At the end of a robot's wrist, this piece connects the last drive to the tool flange and carries a small circuit board between them. Taking the drive's output face as zero and the tool's direction as positive, the output has a Ø27 pilot, eight M4 threads and a 4 mm dowel on Ø39, with a Ø60 body that ends at −5 mm and screw heads on it that reach −2 mm; the tool flange seats at +5 mm, is bored Ø78, and is held by eight M3 screws and a 4 mm dowel on Ø71, while the board stands on three M3 posts on Ø52 at 0°, 135° and 225°, both dowels being at 0°, each midway between two screws of its circle. It passes 54 N m of torque and a 12 kg load centred 129 mm out, in a closed, dry space, and 600 are needed each year.

Two bolt circles have to be joined within 5 mm of height, and the outer one needs more thread than that. So the piece is a shallow cup: a 5 mm web on the output, and a rim 9 mm high that reaches back round the drive's screw heads and ends 1 mm short of its body. The M3 threads run through the rim's 9 mm, of which the screws use about 6 mm.

The same rim, turned to just under Ø78, centres the tool flange over its whole height. It is held true to the Ø27 pilot bore, because any error there moves the tool.

Each M4 passes 54 / (8 × 0.0195) = 346 N and each M3 190 N, within what clamping friction gives. The board's posts screw into the web, between the two circles.

I turn it from 6061-T6, then drill and tap it; round faces make up nearly all of it.

The part in OpenSCAD (millimetres):

```openscad
// Tool adapter. The drive's output face lies at z = -66, and the tool's direction is -z.

$fn = 96;
eps = 0.01;

TOOL_PCD = 71;
TOOL_SCREWS = 8;
TOOL_ROOM_R = 31.5;
ADAPTER_R = 39;
ADAPTER_WEB = 5;
ADAPTER_RIM = 9;
POST_PCD = 52;
CLEAR_4 = 4.5;
DOWEL_D = 4;
DOWEL_PLAY = 0.03;
DOWEL_PRESS = 0.02;

// output flange and the link on it
pilot_d = 27;
link_pcd = 39;
link_count = 8;

OUTPUT_Z = -66;
ADAPTER_Z = OUTPUT_Z - ADAPTER_WEB;  // the adapter's outer face

TOOL_POST_ANGLES = [0, 135, 225];

// so many angles at even steps from half a step
function even(count) = [for (k = [0 : count - 1]) (k + 0.5) * 360 / count];

// Holes on a bolt circle, at these angles
module drilled(d, pcd, angles) {
    for (a = angles)
        rotate([0, 0, a])
            translate([pcd / 2, 0, ADAPTER_Z - eps])
                cylinder(d = d, h = ADAPTER_RIM + 2 * eps);
}

module hub_holes() {
    drilled(CLEAR_4, link_pcd, even(link_count));
    drilled(DOWEL_D + DOWEL_PLAY, link_pcd, [0]);
}

module adapter_profile() {
    top = ADAPTER_Z + ADAPTER_RIM;
    pilot = pilot_d / 2;
    inner = TOOL_ROOM_R + 0.5;
    web = ADAPTER_Z + ADAPTER_WEB;
    rim = ADAPTER_R - 0.02;
    polygon([
        [pilot, ADAPTER_Z], [rim - 0.5, ADAPTER_Z], [rim, ADAPTER_Z + 0.5], [rim, top],
        [inner, top], [inner, web], [pilot + 0.5, web], [pilot, web - 0.5]
    ]);
}

module adapter() {
    difference() {
        rotate_extrude($fn = 192) adapter_profile();
        hub_holes();
        drilled(3, TOOL_PCD, even(TOOL_SCREWS));
        drilled(3, POST_PCD, TOOL_POST_ANGLES);
        drilled(DOWEL_D - DOWEL_PRESS, TOOL_PCD, [0]);  // the dowel lies in line with the flange's pin hole
    }
}

adapter();
```
